Stop and signal in one: this part sits on the inner end of a bumper's guide rod. A spring pushes the rod outward with about 0.8 kN, and the part must hold it at its rest position. It must also show a proximity switch that the bumper is at rest, and lose the signal within 15 mm of travel.

The rod is 40 mm thick, with an M16 thread in its end. At rest that end is flush with the face of a bronze bush flange, 70 mm across, on a steel sleeve. The switch is 18 mm across and looks square at the rod's axis. Its face is 38 mm from the axis and its centre 30 mm behind the flange. It senses steel up to 8 mm away and must not react to flange or sleeve.

The rod travels 100 mm inward. Salt air; 240 a year.

The switch needs a target that stands apart from everything else. A rim 70 mm across and 10 thick passes 3 mm from its face, well inside the 8 mm range. The rim's middle is 30 mm behind the flange, where the switch looks.

A neck 50 mm across and 25 long holds the rim there. The neck bears on the bush flange and so stops the rod. Its surface is 13 mm from the switch, out of range. When the bumper moves 14 mm, the rim has left the switch's face and the signal drops.

The part is turned from S235 bar with a 17.5 mm hole for one M16 bolt, then parted off and faced. The neck's end is wider than the 40 mm rod by 5 mm all round, so 0.8 kN presses on the bronze with only about 1 MPa. Mild steel is enough, and zinc plating keeps rust off.

CAD program (FreeCAD, mm):

```python
"""Rod collar."""

import FreeCAD as App
import Part
from FreeCAD import Vector

CLEAR = {3: 3.2, 4: 4.5, 6: 6.6, 8: 9, 10: 11, 12: 13.5, 16: 17.5, 20: 22, 24: 25}
BUSH_FLANGE_D = 70
ROD_D = 50
WASHER_T = 10
COLLAR_L = 35  # its neck is the rod's outer stop, and holds the rim that the switch reads clear of bush and sleeve

chamfer = 0.5
neck_r = ROD_D / 2
rim_r = BUSH_FLANGE_D / 2
rim_z = COLLAR_L - WASHER_T

# Corners (radius, z); every outer edge is chamfered.
ROD_COLLAR = [
    (neck_r - chamfer, 0),
    (neck_r, chamfer),
    (neck_r, rim_z),
    (rim_r - chamfer, rim_z),
    (rim_r, rim_z + chamfer),
    (rim_r, COLLAR_L - chamfer),
    (rim_r - chamfer, COLLAR_L),
]

corners = [(0, 0)] + ROD_COLLAR + [(0, COLLAR_L), (0, 0)]
section = Part.Face(Part.makePolygon([Vector(r, 0, z) for r, z in corners]))
collar = section.revolve(Vector(0, 0, 0), Vector(0, 0, 1), 360)

bore = Part.makeCylinder(CLEAR[16] / 2, COLLAR_L)

result = collar.cut(bore)
Part.show(result)
```
